- Holds the fixed outer end of a clock's hairspring. A repairer must be able to let the spring out or take it up, and to free it completely.
- Datum: top of the lower plate, 1 mm thick, with a reamed 1.6 mm hole 6.76 mm from the balance axis.
- Spring: bronze strip 0.4 high and 0.06 thick, between heights 1.6 and 2.0. It runs past at a radius of 6.5 mm from the balance axis. The inner coils rest within 4.6 mm.
- A bought brass taper pin, 0.8 x 4 mm with one flat, is available to wedge the strip.
- For removal the balance rises 1.3 mm and leaves sideways, so its spring then passes over at a height of 2.9.
- Load: spring torque under 0.02 N·mm. Any slip alters the rate.
- 1,500 needed yearly.

A post with one cross hole does the job: the strip threads through it and the taper pin wedges it. Draw the pin and the spring slides or comes out.

The hole is reamed to 0.8 mm for the pin, with its centre at 1.8 mm, the middle of the strip. The body is 2.2 mm in diameter, which leaves 0.7 mm of brass on each side of the hole to take the wedging. Its inner side stands 5.66 mm from the balance axis, about 1 mm outside the resting coils.

Height is limited by the balance on its way out. The top is at 2.75 mm: 0.55 mm of metal over the hole, and 0.15 mm under the lifted spring.

Below, a spigot of 1.62 mm presses into the plate through its full 1 mm, and the wider body sets the height. It is a small round part with a fine cross hole, so free-cutting brass is turned and then reamed in a jig.

CAD program (CadQuery, mm):

```python
"""Hairspring stud. A taper pin wedges the spring in its cross hole; with the pin drawn, the spring is let out, taken up or unthreaded."""

import cadquery as cq

grip = 0.02
plate_t = 1
hairspring = (0.4, 0.06)
hairspring_level = 1.6
taper_pin_d = 0.8
lead = 0.1

hairspring_stud_d = (1.6, 2.2)  # spigot, body

pinning_level = hairspring_level + hairspring[0] / 2

spigot = (
    cq.Workplane("XY")
    .circle((hairspring_stud_d[0] + grip) / 2)
    .extrude(-plate_t)
    .faces("<Z")
    .chamfer(lead)
)
body = (
    cq.Workplane("XY")
    .circle(hairspring_stud_d[1] / 2)
    .extrude(pinning_level + 0.95)
    .faces(">Z")
    .chamfer(lead)
)
pin_hole = (
    cq.Workplane("YZ", origin=(0, 0, pinning_level))
    .circle(taper_pin_d / 2)
    .extrude(hairspring_stud_d[1], both=True)
)

stud = body.union(spigot).cut(pin_hole)

result = stud
```
